This cover keeps wash spray off the electronics of a six-rotor aircraft and carries two antenna masts; 60 are needed a year. Heights are from the top of the flat deck that it closes, which has a 2 mm foam gasket round its edge and M3 screws from below at (±109, ±76) and (±48, ±154) mm. Six 30 mm arm tubes leave at 60° steps from +x, 18 mm up, through foam collars 40 mm wide; their 44 mm wide sockets end at radius 160 mm on the x axis and 199 mm elsewhere. An upper deck reaches 39 mm, and a central 44 × 70 mm controller 61 mm. The mast feet, 26 mm across with two M3 screws 18.4 mm apart, stand 52 mm up at (102, 116) and (83, 162). Sensors look forward, along +y, through a 74 × 20 mm opening centred 18 mm up, which a 2 mm acrylic pane closes, glued inside with a 3 mm lap. The deck is 235 × 325 mm plus 53 mm wide lobes under the arms. Four leg sockets, 25.5 mm across, lean outward from its underside and cross the line of the cover's rim at (±120, ±105).

At 60 a year a mould for a cover this size would not pay, so it is powder-printed in PA12 with a 2 mm wall.

Most of the roof is only 46 mm above the deck. A central spine rises to about 71 mm, which leaves about 6 mm over the controller at the tightest place without raising the whole cover.

The rim reaches 8 mm below the deck's top, so water drips off past the joint. A ledge inside squeezes the gasket from 2 to 1.4 mm. Eight bosses stand on the deck and set that squeeze; each takes a melted-in M3 insert.

The arm openings are arches 37 mm wide that flare by 5° downward. They slide over the 40 mm collars from above and wedge onto them.

Two 29 mm pads give the mast feet flat seats, with insert holes for their screws and an 8 mm passage for each antenna lead.

CAD program (CadQuery, mm):

```python
"""Shell. Here z counts from the ground: the top of the deck, the brief's datum, is at z = 466."""

from math import cos, radians, sin, tan
import cadquery as cq

THIN = 2
INSERT_HOLE = 4
INSERT_L = 6
ARMS, ARM_STEP = range(6), 60
ARM_Z = 484
CLAMP_W = 44
CLAMP_H = 36
CLAMP_T = 8
ROOT_BOLTS = (10, 48)
BODY_X, BODY_Y, BOSS_W, BOSS_END, NOSE_END, NOSE_ROOT = 120, 165, 58, 205, 166, 38
BODY_CORNER, BODY_BLEND, SHELL_RIM, SHELL_TOP, SHELL_WALL, SHELL_EDGE = 8, 10, 458, 512, 2, 6
SPINE_ROWS = [(-BODY_Y, 535), (-80, 537), (20, 536), (90, 530), (152, 517)]  # y, height
SPINE_FOOT, SPINE_W, SPINE_LEAN, SPINE_EDGE = 500, 104, 22, 7
LEDGE_INSET = 6
LEDGE_T = 3
GASKET_T = 2
GASKET_SQUEEZE = 0.6
ARM_NOTCH = 37
NOTCH_FLARE = 5
SEAL_GAP = ROOT_BOLTS[0] - CLAMP_T / 2 - SHELL_WALL
RIM_LEAD_IN = (1, 4)  # eases the shell over the decks
SHELL_SCREWS = [(sx * x, sy * y) for x, y in ((109, 76), (48, 154)) for sx in (1, -1) for sy in (1, -1)]
SHELL_BOSS_D, SHELL_BOSS_H = 9, 10
WINDOW = (74, 20)
DECK_TOP = ARM_Z - CLAMP_H / 2
DECK_Z = DECK_TOP - THIN
MASTS = [(102, 116), (83, 162)]
MAST_D = 8
PAD_D = 29
PAD_TOP = 518
FOOT_SCREW = 9.2
LEG_Y = 105
LEG_D = 20
FIT_D = 25.5


def polar(angle, r, across=0):
    """The point r out along a ray, and `across` to its left."""
    a = radians(angle)
    return r * cos(a) - across * sin(a), r * sin(a) + across * cos(a)


def quartered(corners):
    """A whole outline from the corners of its first quadrant."""
    half = [*corners, *[(-x, y, r) for x, y, r in corners[::-1]]]
    return [*half, *[(x, -y, r) for x, y, r in half[::-1]]]


def outline(corners):
    """A wire through corners (u, v) or (u, v, radius)."""
    face = cq.Face.makeFromWires(cq.Wire.makePolygon([cq.Vector(*c[:2]) for c in corners], close=True))
    for radius in sorted({c[2] for c in corners if len(c) > 2}):
        spots = [cq.Vector(*c[:2]) for c in corners if c[2:] == (radius,)]
        face = face.fillet2D(
            radius, [v for v in face.Vertices() if any((v.Center() - spot).Length < 1e-6 for spot in spots)]
        )
    return face.outerWire()


def boss_end(k):
    return BOSS_END if k % 3 else NOSE_END


FOOT_HOLES = [(0, FOOT_SCREW), (0, -FOOT_SCREW)]


def body_corners(x, y, width, end, nose, nose_root, corner, blend):
    """A rectangle with a boss toward each of the six arms."""
    a, w = radians(ARM_STEP), width / 2
    side = polar(ARM_STEP, (x - w * sin(a)) / cos(a), -w)
    front = polar(ARM_STEP, (y - w * cos(a)) / sin(a), w)
    tips = [(*polar(ARM_STEP, end, s * w), corner) for s in (-1, 1)]
    return quartered([(nose, w, corner), (x, nose_root, blend), (*side, blend), *tips, (*front, blend)])


def body_plan(z, inset=0):
    plan = outline(body_corners(BODY_X, BODY_Y, BOSS_W, BOSS_END, NOSE_END, NOSE_ROOT, BODY_CORNER, BODY_BLEND))
    if inset:
        plan = plan.offset2D(-inset)[0]
    return plan.translate(cq.Vector(0, 0, z))


def shell_body(wall):
    """The shell's outside, or with a wall the room in it."""
    sections = []
    for y, top in SPINE_ROWS:
        foot, top = SPINE_W / 2 - wall, top - wall
        crown = foot - (top - SPINE_FOOT) * tan(radians(SPINE_LEAN))
        y += wall * {SPINE_ROWS[0][0]: 1, SPINE_ROWS[-1][0]: -1}.get(y, 0)
        section = outline([(-foot, SPINE_FOOT), (foot, SPINE_FOOT), (crown, top, SPINE_EDGE - wall), (-crown, top, SPINE_EDGE - wall)])
        sections.append(section.moved(cq.Location((0, y, 0), (1, 0, 0), 90)))
    spine = (
        cq.Workplane(obj=cq.Solid.makeLoft(sections))
        .faces("<Y")
        .edges("not <Z")
        .fillet(SHELL_WALL + 1 - wall)
    )

    body = (
        cq.Workplane(obj=body_plan(SHELL_RIM - wall, wall))
        .toPending()
        .extrude(SHELL_TOP - SHELL_RIM)
        .faces(">Z")
        .edges()
        .fillet(SHELL_EDGE - wall)
    )
    if wall:
        rims = [
            body_plan(SHELL_RIM + rise, inset)
            for rise, inset in ((0, wall - RIM_LEAD_IN[0]), (RIM_LEAD_IN[1], wall))
        ]
        body = body.union(cq.Workplane(obj=cq.Solid.makeLoft(rims, True)))
    return body.union(spine)


def shell_ledge():
    """The ledge that squeezes the gasket by 30%, and the bosses that stand on the deck"""
    ledge_z = DECK_TOP + GASKET_T - GASKET_SQUEEZE
    ways = [(0 if x > 0 else 180) if abs(x) > abs(y) else (90 if y > 0 else 270) for x, y in SHELL_SCREWS]
    ledge = (
        cq.Workplane()
        .newObject([body_plan(ledge_z, SHELL_WALL / 2), body_plan(ledge_z, LEDGE_INSET)])
        .toPending()
        .extrude(LEDGE_T)
    )
    for k in ARMS:
        ledge = ledge.cut(
            cq.Workplane(origin=(boss_end(k) - SHELL_WALL - SEAL_GAP, 0, ledge_z))
            .box(2 * SEAL_GAP + 1, CLAMP_W + 3, LEDGE_T, centered=(True, True, False))
            .rotate((0, 0, 0), (0, 0, 1), k * ARM_STEP)
        )
    for (x, y), way in zip(SHELL_SCREWS, ways):
        ledge = ledge.union(
            cq.Workplane()
            .box(LEDGE_INSET + SHELL_BOSS_D / 2 - 1, SHELL_BOSS_D - 3, SHELL_BOSS_H - 2, centered=(False, True, False))
            .rotate((0, 0, 0), (0, 0, 1), way)
            .translate((x, y, ledge_z))
        )
    bosses = cq.Workplane(origin=(0, 0, DECK_TOP)).pushPoints(SHELL_SCREWS).circle(SHELL_BOSS_D / 2).extrude(SHELL_BOSS_H)
    holes = cq.Workplane(origin=(0, 0, DECK_TOP)).pushPoints(SHELL_SCREWS).circle(INSERT_HOLE / 2).extrude(INSERT_L + 2)
    return ledge.union(bosses).cut(holes)


def arch(plane, wide, foot):
    """Round over the tube, and flaring down to `foot`."""
    x, y = polar(NOTCH_FLARE, wide / 2)
    low = x + (y - foot) * tan(radians(NOTCH_FLARE))
    return (
        plane.moveTo(x, y)
        .threePointArc((0, wide / 2), (-x, y))
        .lineTo(-low, foot)
        .lineTo(low, foot)
        .close()
    )


def shell_openings():
    # sensor window
    openings = (
        cq.Workplane(origin=(0, BODY_Y, ARM_Z))
        .box(WINDOW[0], 2 * (SHELL_WALL + 1), WINDOW[1])
        .edges("|Y")
        .fillet(4)
    )
    for k in ARMS:
        openings = openings.union(
            arch(cq.Workplane("YZ", origin=(boss_end(k), 0, ARM_Z)), ARM_NOTCH, SHELL_RIM - ARM_Z - 1)
            .extrude(SHELL_WALL + 1, both=True)
            .rotate((0, 0, 0), (0, 0, 1), k * ARM_STEP)
        )
    # the rim clears the leg sockets
    legs = (
        cq.Workplane(origin=(0, 0, DECK_Z))
        .rarray(2 * BODY_X, 2 * LEG_Y, 2, 2)
        .rect(LEG_D, FIT_D)
        .extrude(-LEG_D)
    )
    masts = (
        cq.Workplane(origin=(0, 0, PAD_TOP))
        .pushPoints(MASTS)
        .circle(MAST_D / 2)
        .extrude(-(PAD_TOP - SHELL_TOP + SHELL_EDGE))
    )
    feet = (
        cq.Workplane(origin=(0, 0, PAD_TOP))
        .pushPoints([(x + dx, y + dy) for x, y in MASTS for dx, dy in FOOT_HOLES])
        .circle(INSERT_HOLE / 2)
        .extrude(-(INSERT_L + 1))
    )
    return openings.union(legs).union(masts).union(feet)


pads = (
    cq.Workplane(origin=(0, 0, SHELL_TOP - SHELL_WALL - 1))
    .pushPoints(MASTS)
    .circle(PAD_D / 2)
    .extrude(PAD_TOP - SHELL_TOP + SHELL_WALL + 1)
)
shell = (
    shell_body(0)
    .union(pads)
    .cut(shell_body(SHELL_WALL))
    .union(shell_ledge())
    .cut(shell_openings())
)

result = shell
```
